Design the rail that separates brackets by height. Lying flat they are 14 mm high and must slide under it; on their side they are 17 and must be stopped.

Angles are about the bowl's axis, anticlockwise from +x; heights are from the bench. Feed is clockwise.

- The sliding surface is a cone centred on (−6.4, 7.7), falling outward at 21°. It is 316 high at radius 271.8 and −38°, and drops 9 a turn along the feed. It ends near −106°.
- Brackets arrive from a ledge that ends at −42°, their outer sides at radius 242 or less.
- Two height-adjustable 304 supports, 16 wide, carry the rail from above at −56° and −93°. Their undersides are 357.5 high and reach in to radius 238 and 240.
- Near −109° a roof plate reaches up to 340.6.

The bowl shakes at 95 Hz; avoid resonance. 120 yearly.

The gap must lie between 14 and 17 mm. I put the lower edge at 341 mm and the curved part's inner face at radius 240.1 about the bowl's axis. There the surface stays within about 0.2 mm of 324, so a level edge keeps one gap: 17 × cos 21° = 16 mm, measured square to the surface. The edge also clears the roof plate. With the supports at 357.5, the rail is 16.5 mm high.

Upstream a straight run of 58 mm swings out to about radius 248, so arriving brackets pass inside its end. Downstream a straight 61 mm follows the file past the end of the surface.

That tail is free over 75 mm. In 1.9 mm sheet it rings at about 0.16 × 0.0019 × 5,000 / 0.075² = 270 Hz, well above 95.

The rail is laser cut from 304, rolled between its straight ends, and welded to the supports.

The model, in CadQuery:

```python
"""Guide rail, about the bowl's axis. Its lower edge lies on z = 0, which is 341 mm above the bench."""

import math
import cadquery as cq

SHEET = 1.9
RAIL_R, RAIL_Z, RAIL_ANGLES, RAIL_LEAD_IN, RAIL_TAIL = 242, (341, 357.5), (-53, -98), 58, 61


def polar(r, angle):
    return (r * math.cos(math.radians(angle)), r * math.sin(math.radians(angle)))


def tangent(r, angle, length):
    """The end of the straight run that leaves a ring at an angle: along the feed, or against it if the length is negative."""
    x, y = polar(r, angle)
    dx, dy = polar(length, angle - 90)
    return (x + dx, y + dy)


inner, height = RAIL_R - SHEET, RAIL_Z[1] - RAIL_Z[0]
start, end = RAIL_ANGLES
middle = (start + end) / 2

result = (
    cq.Workplane("XY")
    .moveTo(*tangent(inner, start, -RAIL_LEAD_IN))
    .lineTo(*polar(inner, start))
    .threePointArc(polar(inner, middle), polar(inner, end))
    .lineTo(*tangent(inner, end, RAIL_TAIL))
    .lineTo(*tangent(RAIL_R, end, RAIL_TAIL))
    .lineTo(*polar(RAIL_R, end))
    .threePointArc(polar(RAIL_R, middle), polar(RAIL_R, start))
    .lineTo(*tangent(RAIL_R, start, -RAIL_LEAD_IN))
    .close()
    .extrude(height)
)
```
